A surface grinder's saddle slides by hand on two 90 degree vees. I need the bearing layer for its four flanks, preferably one part for all of them.

The saddle's iron flanks are 21.2 wide and 336 long, and stand 1.5 off the bed's ground flanks. Along the slope, measured from the point of the bed's vee, the bed's flank runs from 4.2 to 25.5. Each saddle flank has an oil drilling of 3, at 16 on that scale and 62 behind the flank's front end. Metered way oil comes out of it.

The worst-loaded vee carries 3.5 kN besides the saddle's own weight, or 3,500 / 1.414 = 2,475 N on each flank. Travel is 197, slow, with many small steps. Dust is kept off by wipers at the ends. Yearly need: 1,200.

Small hand-fed steps need a slide that doesn't stick, so the layer is PTFE slideway liner, milled and bonded to the saddle's iron. It is 1.5 thick, as the gap asks.

The width is 19. Centred on the oil hole at 16 it covers 6.5 to 25.5, which is all that the bed's flank offers on the upper side. With the hole on the centreline, the same piece fits all four flanks.

It is 258 long. A zigzag groove, 3 wide and 0.7 deep, passes through the hole of 4 and carries the oil along the strip, swinging 4.5 to each side. Both its ends are closed, so the oil has to leave across the bearing face. Under the groove 0.8 of liner remains.

The groove takes about 790 mm², so the mean pressure is 2,475 / (19 x 258 - 790) = 0.6 N/mm². The saddle's own weight, some 65 kg on the four flanks, adds about 0.05.

The part in CadQuery (millimetres):

```python
"""Way liner.

The origin is on its bonded back, at the middle of the oil hole; x runs across the flank,
y to the rear, and the grooved face is up. VEE_FRONT and OIL_Y are the places of the flank's
front end and of the oil hole along the saddle; the strip starts 1 behind that end.
"""

import math

import cadquery as cq

VEE_FRONT = -72
LINER_T = 1.5
LINER_W = 19
LINER_L = 258
OIL_Y, OIL_GROOVE, OIL_ZIGZAG = -10, (3, 0.7), (22, 4.5)  # groove: width, depth; zigzag: step, swing

ZIGZAG = [((-1) ** k * OIL_ZIGZAG[1], (k + 0.5) * OIL_ZIGZAG[0]) for k in range(-3, 9)]

width, depth = OIL_GROOVE
liner = (
    cq.Workplane("XY", origin=(0, VEE_FRONT + 1 - OIL_Y + LINER_L / 2, 0))
    .rect(LINER_W, LINER_L)
    .extrude(LINER_T)
    .edges("|Z")
    .fillet(1)
)

for (x0, y0), (x1, y1) in zip(ZIGZAG, ZIGZAG[1:]):
    length = math.hypot(x1 - x0, y1 - y0) + width
    angle = math.degrees(math.atan2(y1 - y0, x1 - x0))
    groove = (
        cq.Workplane("XY", origin=((x0 + x1) / 2, (y0 + y1) / 2, LINER_T))
        .slot2D(length, width, angle)
        .extrude(-depth)
    )
    liner = liner.cut(groove)

liner = liner.cut(cq.Workplane("XY").circle(4 / 2).extrude(LINER_T))

result = liner
```
